- A visible mark near each end of a fork carriage's upper cross rail. It shows people beside the truck how far the rail reaches.
- Datum: midpoint between two M6 threads in the rail's rear face, 24 mm apart on a level line, 7.5 mm above the rail's lower edge. They are 10 mm deep.
- Below the rail a beam continues the same rear face for another 60 mm.
- It must be seen from behind the truck, below the rail as well as on it.
- No load but its own weight and a knock from a hand or a broom.
- Warehouse air, wiped clean.
- 120 a year.

It only has to be seen and to survive a knock, so a flat plate is enough. I make it 45 mm wide and 165 mm long. It covers 22.5 mm above the screws and hangs 142.5 mm below them, past the beam, where it shows as a strip of its own.

Five millimetres of S235 stays straight over that free length without a fold. The beam behind backs its upper part. Corners of R5 take the sharpness off for anyone who brushes past.

Laser cutting makes the outline and both 6.6 mm holes in one operation. Yellow-passivated zinc gives colour and rust protection in one bath, with no paint to chip at the edges.

The model, in CadQuery:

```python
"""Rail marker.

The midpoint between the two threads lies at x = 0, y = 0, z = 1117.5. The rail's rear face is y = 0, and the plate lies behind it, toward -y.
"""

import cadquery as cq

CLEAR = {3: 3.4, 4: 4.5, 5: 5.5, 6: 6.6, 8: 9, 10: 11, 12: 13.5, 16: 17.5, 20: 22}
RAIL_T = 15
UPPER_RAIL_Z = (1110, 1160)
MARKER_Z, MARKER = (975, 1140), (45, 5)


def mid(span):
    return (span[0] + span[1]) / 2


def size(span):
    return span[1] - span[0]


def about(length, centre=0):
    return centre - length / 2, centre + length / 2


MARKER_HOLES = about(24)

width, thick = MARKER
marker = (
    cq.Workplane("XZ")
    .pushPoints([(0, mid(MARKER_Z))])
    .rect(width, size(MARKER_Z))
    .extrude(thick)
    .edges("|Y")
    .fillet(5)
    .pushPoints([(x, UPPER_RAIL_Z[0] + RAIL_T / 2) for x in MARKER_HOLES])
    .circle(CLEAR[6] / 2)
    .cutBlind(thick)
)

result = marker
```
